This part closes the underside of a robot's foot against dust and splashing water and carries a circuit board on its inner side. The foot has a 135 mm opening in a round recess, 154.4 mm wide and 3.5 mm deep from the mounting face; in the recess floor lie an O-ring of 136 mm bore and 1.5 mm cord in a rebate 1.15 mm deep, and four M3 threads on a 145 mm circle, 90° apart, while the board stands on four M3 tapped spacers at the corners of a 60 × 46 mm rectangle about the same centre, its sides parallel to the lines that join opposite threads. Nothing may reach the mounting face, because the foot is bolted flat onto a plate; 300 a year.

The cover carries only a circuit board and the O-ring's squeeze, so a flat disc will do: 5052-H32 sheet, cut by laser and countersunk.

At 3 mm thick it lies 0.5 mm inside the mounting face. Its 154 mm diameter leaves 0.2 mm all round in the recess. The ring's rebate is in the foot, so the cover needs no groove, and the ring is squeezed by 0.35 mm.

All eight holes take countersunk M3 screws from outside, four into the foot and four into the board's spacers. Each countersink is 7 mm wide and 1.8 mm deep, which sinks the head by 0.15 mm and leaves 1.2 mm of straight hole. On the 145 mm circle the holes stay 1.3 mm outside the O-ring. The board's four screws lie inside it, so they are set with a sealing threadlocker, under their heads as well as on their threads: water that passed a head would creep in between cover and spacer.

The part in OpenSCAD (millimetres):

```openscad
// Base cover. Its outer face is z = 0, 0.5 mm inside the foot's mounting face; the board stands on the +Z side.

$fn = 96;

SUNK = 0.15;  // countersunk heads lie this far under the surface
CLEARANCE = 3.4;  // M3
COUNTERSINK = 2.24 * 3 + 2 * SUNK;

COVER_D = 154;
COVER_T = 3;
COVER_SCREWS = 4;
COVER_SCREW_CIRCLE = 145;
BASE_BOARD_HOLES = [60, 46];

eps = 0.5;

module on_circle(circle, count) {
    for (k = [0 : count - 1])
        rotate([0, 0, 360 * k / count])
            translate([circle / 2, 0, 0])
                children();
}

module on_grid(size) {
    for (i = [-1, 1], j = [-1, 1])
        translate([i * size[0] / 2, j * size[1] / 2, 0])
            children();
}

// A through hole with its 90 degree countersink in the face z = 0.
module countersunk(d, countersink, depth) {
    rotate_extrude()
        polygon([
            [0, -eps],
            [countersink / 2 + eps, -eps],
            [d / 2, (countersink - d) / 2],
            [d / 2, depth + eps],
            [0, depth + eps]
        ]);
}

module base_cover_holes() {
    on_circle(COVER_SCREW_CIRCLE, COVER_SCREWS)
        countersunk(CLEARANCE, COUNTERSINK, COVER_T);
    on_grid(BASE_BOARD_HOLES)
        countersunk(CLEARANCE, COUNTERSINK, COVER_T);
}

module cover() {
    difference() {
        cylinder(d = COVER_D, h = COVER_T, $fn = 360);
        base_cover_holes();
    }
}

cover();
```
